- One of two thin rods behind the upright of a support arm. They keep the arm's head level while the upright leans from 25° forward to 45° back.
- Datum: lower pivot; X forward, Y up, in mm.
- Pivots at (0, 0) and (0, 260). Each takes a dry flanged bush: 10 outside, barrel 4.5 long, flange 15 x 1 on the inner face.
- The second rod stands 23 mm away, face to face, and the two must be tied together.
- A 12 mm buffer sleeve on one tie, centred at (1.5, 30), ends the lean.
- Room: the upright's plates sweep past 5.5 mm outside the rod's inner face.
- Proof load: 0.9 kN of tension in each rod. At the end of travel the buffer pushes the pair with 830 N, and the top pivot holds 96 N of that.
- 120 a year.

A flat bar with two eyes is enough, so it is laser-cut from 5 mm plate. That leaves 0.5 mm to the upright's plates. The bush seats are cut small and reamed in a jig, because the distance between them keeps the head level.

Tension alone is mild: 900 N on 9.5 x 5 mm is 19 MPa. The dog-leg runs up to 6.4 mm off the line between the pivots, so the same pull also bends the rod: 900 N x 6.4 mm on 75 mm³ adds 77 MPa, which makes 96 MPa. The end stop decides the material. Above the lower tie each rod bends under 48 N x 220 mm, and with a section modulus of 75 mm³ that is about 140 MPa. 7075-T6 keeps a good margin when the tension is added: even the two peaks together, 236 MPa, are under half its yield of about 500 MPa.

The eyes have a radius of 11 mm and leave 6 mm round the seats. Between them the rod runs in a shallow dog-leg, about 6 mm forward and then 3 mm back.

Two ties join the pair, one at the buffer and one near the top at Y 237. Their screws are countersunk, since a raised head on the upper tie would strike the upright.

The model, in CadQuery:

```python
"""Slim member right."""

import cadquery as cq

PLATE_T = 5
BUSH = (8, 10, 15, 1, 5.5)  # bore, outside, flange, its thickness, length
UPRIGHT = 260
SLIM_LOBE_R = 11
SLIM_W = 9.5
SLIM_BENDS = [(7, 140), (-4, 195)]
SLIM_TIES, TIE_LOBE_R = [(1.5, 30), (-1.5, 237)], 6.5  # a buffer on the lower tie ends the upright's travel
SPIGOT = (6, 2.3)
LEAD_IN = 0.4
CSK = (4.5, 9)  # ISO 10642 M4: hole and countersink


def round_inside(blank, radius):
    """The outline of the blank's top face, with its inside corners rounded."""
    return (
        cq.Workplane("XY")
        .add(blank.faces(">Z").wires().vals())
        .toPending()
        .offset2D(radius)
        .offset2D(-radius)
    )


def make_slim_member():
    """The ties' screws are countersunk, so that they pass behind the upright's plates."""
    path = [(0, 0), *SLIM_BENDS, (0, UPRIGHT)]
    right_edge = [(x + SLIM_W / 2, y) for x, y in path]
    left_edge = [(x - SLIM_W / 2, y) for x, y in path]
    blank = (
        cq.Workplane("XY")
        .polyline(right_edge + left_edge[::-1])
        .close()
        .extrude(-PLATE_T)
        .edges("|Z")
        .edges("not (<Y or >Y)")
        .fillet(120)
    )
    lobes = cq.Workplane("XY").pushPoints([path[0], path[-1]]).circle(SLIM_LOBE_R).extrude(-PLATE_T)
    tie_lobes = cq.Workplane("XY").pushPoints(SLIM_TIES).circle(TIE_LOBE_R).extrude(-PLATE_T)
    blank = blank.union(lobes).union(tie_lobes)

    return (
        round_inside(blank, 12)
        .extrude(PLATE_T)
        .faces(">Z")
        .workplane(origin=(0, 0, 0))
        .pushPoints([path[0], path[-1]])
        .hole(BUSH[1])
        # Chamfers the mouths of the bushes' seats
        .faces("<Z")
        .edges(cq.selectors.RadiusNthSelector(0))
        .chamfer(LEAD_IN)
        .faces(">Z")
        .workplane(origin=(0, 0, 0))
        .pushPoints(SLIM_TIES)
        .cskHole(SPIGOT[0], CSK[1], 90)
    )


result = make_slim_member()
```
